The hood covers the live and earth cores where a power lead enters a servo motor, and anchors that lead. Its underside sits on a 1.5 mm rubber gasket that should close to 1.2 mm. From the middle of the underside, x runs across, y to the rear and z up. M2.5 screws enter the motor at (±7.2, 2), each with a nylon sealing washer, 5.5 mm across and 0.5 mm thick, under its head. An earth terminal at (2.4, 8) reaches z = 5.4, and the cores go down at (−4.5, 8.3).

The 5.5 mm lead leaves toward −y at z = 4.8, through a rubber bush with a neck 7 mm across and 1.9 mm long. A metal sleeve on the jacket, 7.6 mm square and 4 mm long, starts 2.5 mm inside the outer face. Handling pulls, pushes and twists the lead. The joint must resist water jets at about 94 °C. Make 100,000 a year.

An insulating cover with ribs inside and 100,000 a year point to moulding. Glass-filled PA6 of a flame-retardant grade stands the heat next to live cores. The tool parts at the underside, with one slide for the lead's hole.

The hood is 21 × 26 mm and 10.8 mm high, with 1.5 mm walls drafted 2.5°. That leaves 3.9 mm above the earth terminal.

The bush's neck is squeezed into a 6.8 mm hole. Two ribs, about 0.1 mm clear of the square sleeve on each side, stop it from turning. A third rib behind it takes a push. A pull bears on the front wall through the bush.

The screws stand in two bosses. Their sealing washers sit in side notches at z = 6.7 and keep water out of the screw holes. The heads rest on the washers at z = 7.2, below the hood's top. Under each boss a 4.4 mm stop projects 1.2 mm, so the gasket is always squeezed by the same amount.

CAD program (CadQuery, mm):

```python
"""Power hood."""

import cadquery as cq

HOOD_W, HOOD_WALL, HOOD_DRAFT, HOOD_EDGE_R = 21, 1.5, 2.5, 0.5
HOOD_CLEAR = 2.9
HOOD_SEAT = 6.7
HOOD_NOTCH_R = 3
HOOD_BOSS_R = 4.3
STOP_D = 4.4
GASKET_SET = 1.2
POWER_L = 26
POWER_H = 10.8
POWER_R = 2.2
POWER_SCREW = (7.2, 2)
POWER_AXIS = 4.8
GRIP_W = 7.6
GRIP_AT = -6.5
GRIP_RIB_T, GRIP_PLAY, GRIP_RIB_DROP, GRIP_STOP_RISE, GRIP_DRAFT = 1.1, 0.15, 2.5, 2, 0.6  # the hood's ribs round it
CABLE_D = 5.5
BUSH_HOLE = 6.8
POWER_SCREWS = [(side * POWER_SCREW[0], POWER_SCREW[1]) for side in (1, -1)]
POWER_PORT = cq.Plane(origin=(0, -POWER_L / 2, POWER_AXIS), xDir=(1, 0, 0), normal=(0, -1, 0))


def side_notches(points, radius, z):
    """Round a screw, and open from there toward the nearer side."""
    return (
        cq.Workplane("XY", origin=(0, 0, z))
        .pushPoints([(x + radius * x / abs(x), y) for x, y in points])
        .slot2D(4 * radius, 2 * radius)
    )


def power_plan(inset=0):
    plan = (
        cq.Sketch()
        .rect(HOOD_W - 2 * inset, POWER_L - 2 * inset)
        .vertices()
        .fillet(POWER_R - inset / 2)
        .reset()
    )
    return cq.Workplane("XY").placeSketch(plan)


POWER_HOOD = (power_plan, POWER_H, POWER_SCREWS, side_notches, POWER_PORT)


def grip_ribs(height, port):
    """Two ribs keep the cord grip from turning, and one behind it stops a push on the lead; a pull bears on the hood's wall."""
    level, stop = cq.Workplane("XY", origin=port.origin), GRIP_PLAY - GRIP_AT
    pitch = GRIP_W + 2 * GRIP_PLAY + GRIP_RIB_T
    length = stop + GRIP_RIB_T
    ribs = (
        level.workplane(offset=-GRIP_RIB_DROP)
        .pushPoints([(-pitch / 2, length / 2), (pitch / 2, length / 2)])
        .rect(GRIP_RIB_T, length)
        .extrude(height, taper=-GRIP_DRAFT)
    )
    back = (
        cq.Workplane("XY", origin=port.origin)
        .workplane(offset=GRIP_STOP_RISE)
        .center(0, stop + GRIP_RIB_T / 2)
        .rect(pitch, GRIP_RIB_T)
        .extrude(height / 2, taper=-GRIP_DRAFT)
    )
    cable = cq.Workplane(port).circle(CABLE_D / 2 + 0.1).extrude(-2 * stop)
    return ribs.union(back).cut(cable)


def hood_room(plan, height, screws, notches, port):
    """The room inside a hood, between its two screw bosses."""
    return (
        plan(HOOD_WALL)
        .extrude(height - HOOD_WALL, taper=HOOD_DRAFT)
        .cut(notches(screws, HOOD_BOSS_R, 0).extrude(height, taper=-0.8))
        .faces(">Z")
        .edges()
        .fillet(HOOD_EDGE_R)
        .cut(grip_ribs(height, port))
    )


def make_hood(plan, height, screws, notches, port):
    stops = cq.Workplane("XY").pushPoints(screws).circle(STOP_D / 2).extrude(-GASKET_SET)
    holes = cq.Workplane("XY").pushPoints(screws).circle(HOOD_CLEAR / 2).extrude(height, both=True)
    bush = cq.Workplane(port).circle(BUSH_HOLE / 2).extrude(-(HOOD_WALL + 0.6))
    return (
        plan()
        .extrude(height, taper=HOOD_DRAFT)
        .faces(">Z")
        .edges()
        .fillet(HOOD_EDGE_R)
        .cut(notches(screws, HOOD_NOTCH_R, HOOD_SEAT).extrude(height - HOOD_SEAT + 1, taper=-1))
        .cut(hood_room(plan, height, screws, notches, port))
        .union(stops)  # limits the gasket's squeeze
        .cut(holes)
        .cut(bush)
    )


result = make_hood(*POWER_HOOD)
```
